We need 300 tables a year for a motorised lab jack. Users screw fixtures to the top with M6 screws at multiples of 25 mm from the middle. Three 16 mm shafts carry the table from below; their supports sit flat against its underside, 8 mm thick at their M5 × 20 screws. Measured in mm from the middle, the supports are centred at (0, -38), with screws at ±20 in x, and at (±40, 26), with screws at ±20 in y. At the bottom of travel the underside presses a limit switch's lever near (43, -39), so it must be flat and closed there. The load is 300 N up to 25 mm off the middle, and a jam against something overhead can reach 7.1 kN. It is wiped with 70% ethanol.

Sixteen M6 threads at ±25 and ±50 mm in both directions give fixtures their grid, and leave the spot over the switch lever closed. I mill the plate from 6061 at 120 × 180 mm and anodise it, which stands the ethanol.

At 15 mm thick it gives M6 screws plenty of thread, and the support screws, which reach 12 mm in, stay below the top face. Bending doesn't decide: in a central jam the shaft at (0, -38) takes 2.9 kN, and 2,900 × 38 / (120 × 15² / 6) is about 24 MPa.

All holes go right through, so they are quick to tap. The cost is that some of them, such as (50, 25), open above a shaft support. A fixture screw must not reach more than 15 mm into the table there, or it jacks against the support.

The part in CadQuery (millimetres):

```python
"""Table."""

import math
import cadquery as cq

PLATE_W, PLATE_L, PLATE_T = 120, 180, 15
CORNER, EDGE = 1.5, 0.5  # chamfers of upright corners and of edges
MOVING = [(0, -38, 0), (40, 26, 90), (-40, 26, -90)]  # the third mirrors the second
GRID = 25  # optical table grid, M6
TABLE_HOLES = [(i * GRID, j * GRID) for i in (-2, -1, 1, 2) for j in (-2, -1, 1, 2)]
SUPPORT_PITCH = 40


def support_holes(shafts):
    return [(x + s * math.cos(math.radians(a)), y + s * math.sin(math.radians(a))) for x, y, a in shafts for s in (-SUPPORT_PITCH / 2, SUPPORT_PITCH / 2)]


def block(width, length, height, corner=CORNER):
    """A block with chamfered corners and edges."""
    return (
        cq.Workplane("XY")
        .box(width, length, height, centered=(True, True, False))
        .edges("|Z")
        .chamfer(corner)
        .faces("|Z")
        .edges()
        .chamfer(EDGE)
    )


plate = (
    block(PLATE_W, PLATE_L, PLATE_T)
    .faces(">Z")
    .workplane(origin=(0, 0, 0))
    .pushPoints(TABLE_HOLES)
    .hole(6)
    .faces(">Z")
    .workplane(origin=(0, 0, 0))
    .pushPoints(support_holes(MOVING))
    .hole(5)
)

result = plate
```
